A training drone carries inert ballast in eight equal, fixed holders under a round plate. Design the holder. Nothing in it opens or moves, and staff must see the solid ballast from outside.

Datum is the holder's vertical axis, 75 mm from the drone's. The next holder's axis is 46.4 mm away. The plate's underside is the top. Two 2.2 mm tapping screws come down through it, 22.4 mm inboard and 26.5 mm outboard of the axis, and reach 6.5 mm below it. The body tube's surface is 25 mm inboard.

The ballast is a plastic bar up to 35 mm in diameter and 132 mm long, 74 g, with a 1.5 mm chamfer round its foot, held by one 2.9 mm screw from below. An 8 g block, 23 mm wide, stands outside, from 23 to 42 mm outboard, with its foot 120 mm below the plate. Two 2.2 mm screws hold it by 2 mm thick ears, 38 mm across, at its foot. They stand 34 mm outboard and 15.2 mm to each side, and reach 4.5 mm below the foot.

Landings reach 3 g. Sun, rain on the ground, −10 to 60 °C. 960 a year.

960 a year of one shape pays for a mould, and ASA stands sunlight without paint. The load is small: about 120 g in all, or 3.5 N at 3 g.

The holder is a cup 145 mm deep with a 2 mm wall and a 2.5 mm floor. It tapers 1° so that it leaves the core, from 45 mm across at the top to 40 mm at the floor, where the 35 mm bar still fits. A 3.3 mm hole in the floor takes its screw.

Rain can blow in at the window. Without a drain it would stand 40 mm deep round the bar, about 4 ml, and freeze there. A 3 mm hole in the floor, 16 mm outboard of the axis, lets it run out; the chamfer of the bar's foot leaves the outer half of that hole open.

A window 27 mm wide and 85 mm high faces outward and shows the ballast. The slide that forms it also forms the top of a ledge for the block, so one slide serves both. The ledge is 2.5 mm thick, with two 1.8 mm ribs and two screw bosses under it.

At the rim, bosses 8 mm long take the plate's screws. The inboard one merges with the wall and stays 0.5 mm off the body tube.

CAD program (CadQuery, mm):

```python
"""Bay shell. A cup with a drained floor and one long window, and a ledge for its block.

The origin is on the holder's axis at the underside of the floor, 145 mm below the plate; x points outboard and z up."""

import math
import cadquery as cq

Z_DRUM = 255
DRUM_T = 3
BAY_CIRCLE, BAY_R, BAY_WALL, Z_BAY, Z_BAY_SHELF = 75, 22.5, 2, 107, 132
BAY_DRAFT, BAY_BOSS_R, BAY_BOSS_L, BAY_RIB = 1, 2.1, 8, 1.8
BAY_SCREW_R, BAY_WINDOW = (52.6, 101.5), (27, 150, 235)
BLOCK_W = 23
BLOCK_SCREW = (109, 15.2)
BAY_FLOOR = 2.5
BAY_DRAIN = (16, 3)  # how far outboard, and its diameter; the chamfer of the ballast's foot leaves it open
CLEAR = {2.2: 2.5, 2.5: 2.9, 2.9: 3.3, 3: 3.4, 4: 4.5, 5: 5.5}
PILOT = {2.2: 1.7, 2.9: 2.3}


def level(z):
    """A horizontal workplane at this height."""
    return cq.Workplane("XY", origin=(0, 0, z))


def half(points):
    """A round piece from its half section (radius, height)."""
    return cq.Workplane("XZ").polyline(points).close().revolve(360, (0, 0), (0, 1))


BAY_H, BAY_SHELF = Z_DRUM - DRUM_T - Z_BAY, Z_BAY_SHELF - Z_BAY
BLOCK_SPOTS = [(BLOCK_SCREW[0] - BAY_CIRCLE, y * BLOCK_SCREW[1]) for y in (1, -1)]
BAY_LEDGE = (7, 38, BLOCK_SCREW[1] + 3.8)  # from, to, half width
BAY_PILOTS = [(r - BAY_CIRCLE, 0) for r in BAY_SCREW_R]
BAY_FOOT_R = BAY_R - BAY_H * math.tan(math.radians(BAY_DRAFT))
BAY_OUTSIDE = [(0, 0), (BAY_FOOT_R, 0), (BAY_R, BAY_H), (0, BAY_H)]
BAY_INSIDE = [(0, BAY_FLOOR), (BAY_FOOT_R - BAY_WALL, BAY_FLOOR), (BAY_R - BAY_WALL, BAY_H), (0, BAY_H)]

outside = half(BAY_OUTSIDE).edges("<Z").fillet(2.5)
inside = half(BAY_INSIDE).edges("<Z").fillet(0.8)

rib_side = (
    cq.Workplane("XZ")
    .polyline([(12, 6), (18, 6), (36, BAY_SHELF - 2), (12, BAY_SHELF - 2)])
    .close()
    .extrude(BLOCK_W, both=True)
)
ribs = (
    level(BAY_SHELF - 1)
    .workplane(invert=True)
    .pushPoints([(22, 7), (22, -7)])
    .rect(30, BAY_RIB)
    .extrude(BAY_SHELF - 6, taper=BAY_DRAFT / 2 + 0.1)
    .intersect(rib_side)
)
ledge = (
    level(BAY_SHELF)
    .center((BAY_LEDGE[0] + BAY_LEDGE[1]) / 2, 0)
    .rect(BAY_LEDGE[1] - BAY_LEDGE[0], 2 * BAY_LEDGE[2])
    .extrude(-BAY_FLOOR)
    .edges("|Z")
    .fillet(3)
)
block_bosses = (
    level(BAY_SHELF)
    .workplane(invert=True)
    .pushPoints(BLOCK_SPOTS)
    .circle(BAY_BOSS_R + 0.4)
    .extrude(5.5, taper=1)
)
screw_bosses = (
    level(BAY_H)
    .workplane(invert=True)
    .pushPoints([(sum(BAY_SCREW_R) / 2 - BAY_CIRCLE, 0)])
    .slot2D(BAY_SCREW_R[1] - BAY_SCREW_R[0] + 2 * BAY_BOSS_R, 2 * BAY_BOSS_R)
    .extrude(BAY_BOSS_L, taper=1)
)
window = (
    cq.Workplane("YZ")
    .center(0, (BAY_WINDOW[1] + BAY_WINDOW[2]) / 2 - Z_BAY)
    .rect(BAY_WINDOW[0], BAY_WINDOW[2] - BAY_WINDOW[1])
    .extrude(BAY_R + 1)
    .edges("|X")
    .fillet(11)
)

bay = (
    outside.union(ribs)
    .union(ledge)
    .union(block_bosses)
    .union(screw_bosses)
    .cut(inside)
    .cut(window)
)
bay = bay.copyWorkplane(level(BAY_H)).pushPoints(BAY_PILOTS).hole(PILOT[2.2], BAY_BOSS_L - 1)
bay = bay.copyWorkplane(level(BAY_SHELF)).pushPoints(BLOCK_SPOTS).hole(PILOT[2.2], 6)
for x, d in ((0, CLEAR[2.9]), BAY_DRAIN):
    bay = bay.cut(level(0).center(x, 0).circle(d / 2).extrude(BAY_FLOOR + 0.5))

result = bay
```
